Design the blade for the rotors of a spraying drone that turn anticlockwise, seen from above. Each rotor has two. Together they lift 70 N at 3,050 rpm in hover, and about 140 N at 4,300 rpm at peak, where each pulls outward with about 2,500 N.

The blade swings on an upright pivot 24 mm from the rotor axis; the other blade's pivot is 48 mm away. Between the washers there are 8 mm for its eye.

The eye must hold an aluminium pivot bush: 16 mm outside, 8 mm long, with a flange at mid-height of 32 x 1.2 mm that has four 4 mm holes. The tip may reach 410 mm from the rotor axis.

Blades strike branches and get replaced, so they have to match closely in weight. Sun and chemicals are constant. 1,600 a year.

Replaceable blades must be alike, which a mould gives and hand-laid carbon does not. PA6 with 30% glass is stiff for a moulded plastic and tough enough for knocks.

The bush is moulded in. The pull bears on it with 2,500 / (16 × 8) = 20 MPa, and plastic flows through the flange's holes, so the bush can't turn or slip out. The eye is 38 mm across, which leaves 11 mm of plastic round the bush and 10 mm to the other eye. It has a small flat at its inner end for the gate.

The tip is 392 mm from the rotor axis. Seen from above, the blade is widest, 62 mm, at 84 mm from the pivot. The pitch falls from 18 degrees there to 6 at the tip, because the outer part moves faster through the same downward flow. Thickness falls from 6 to 2 mm, which keeps mass away from the tip and lowers the pull.

Lift and fatigue still need a test on a spin rig.

CAD program (FreeCAD, mm):

```python
"""Blade CCW. The origin is on the pivot's axis at mid-height of the eye, 24 mm from the rotor axis; x runs to the tip, z up."""

import math
import FreeCAD as App
import Part
from FreeCAD import Vector

EYE_D = 38
EYE_T = 8
EYE_BUSH, EYE_FLANGE, EYE_FLANGE_T, EYE_KEYS, EYE_KEY_D = 16, 32, 1.2, 4, 4
CAMBER = 0.4  # of the thickness
BLADE = [(9, 16, -16, 0, 0, 6), (22, 16, -16, 0, 3, 6), (40, 17, -21, 0, 13, 6), (60, 20, -35, -1, 18, 5.5), (84, 22, -40, -1, 18, 5.5), (120, 22, -38, 0, 15.5, 5),
         (170, 20, -33, 1, 12, 4.5), (225, 18, -27, 2, 9.5, 4), (280, 15, -21, 3, 7.5, 3.5), (330, 11, -15, 4, 6.5, 3), (356, 8, -12, 5, 6, 2.5), (368, -1, -10, 5, 6, 2)]
Z = Vector(0, 0, 1)


def tan(angle):
    return math.tan(math.radians(angle))


def polar(r, angle):
    return r * math.cos(math.radians(angle)), r * math.sin(math.radians(angle))


def bolt_circle(d, count=4, start=45):
    return [polar(d / 2, start + k * 360 / count) for k in range(count)]


def chord_height(row, y):
    """Height of the chord line at y."""
    return row[3] + y * tan(row[4])


def aerofoil(row, hand):
    x, lead, trail, _, pitch, thick = row
    points = []
    for k in range(20):
        c, s = polar(1, 270 + 18 * k)
        y = (lead + trail) / 2 + (lead - trail) / 2 * c
        camber = CAMBER * thick * s * s * min(pitch / 7, 1)
        points.append(Vector(x, hand * y, chord_height(row, y) + camber + thick / 2 * s * (1 + 0.3 * c) / 1.04))
    curve = Part.BSplineCurve()
    curve.interpolate(Points=points, PeriodicFlag=True, Parameters=[float(k) for k in range(21)])
    return Part.Wire([curve.toShape()])


def blade(hand):
    """hand 1 turns anticlockwise seen from above."""
    r, h = EYE_D / 2, EYE_T / 2
    part = Part.makeLoft([aerofoil(row, hand) for row in BLADE], True, False, False, 8)
    eye = Part.makeCone(r - 0.2, r, h, Z * -h).fuse(Part.makeCone(r, r - 0.2, h))
    eye.rotate(Vector(0, 0, 0), Z, 180)  # seam away from the blade
    part = part.fuse(eye).removeSplitter()
    part = part.cut(make_blade_bush())
    return part.cut(Part.makeBox(1, EYE_D, EYE_T, Vector(0.15 - r - 1, -r, -h)))  # flat for the gate


def make_blade_bush():
    """The room that the bush takes up in the eye, its bore filled."""
    r, h, flange = EYE_BUSH / 2, EYE_T / 2, EYE_FLANGE_T / 2
    part = Part.makeCylinder(r, EYE_T, Z * -h)
    part = part.fuse(Part.makeCylinder(EYE_FLANGE / 2, EYE_FLANGE_T, Z * -flange)).removeSplitter()
    corner = [e for e in part.Edges if isinstance(e.Curve, Part.Circle)
              and abs(e.Curve.Radius - r) < 1e-6 and abs(e.Curve.Center.z - flange) < 1e-6]
    part = part.makeFillet(0.4, corner)
    keys = [Part.makeCylinder(EYE_KEY_D / 2, EYE_FLANGE_T + 2, Vector(x, y, -flange - 1))
            for x, y in bolt_circle((EYE_BUSH + EYE_FLANGE) / 2, EYE_KEYS)]
    return part.cut(keys)


result = blade(1)
Part.show(result)
```
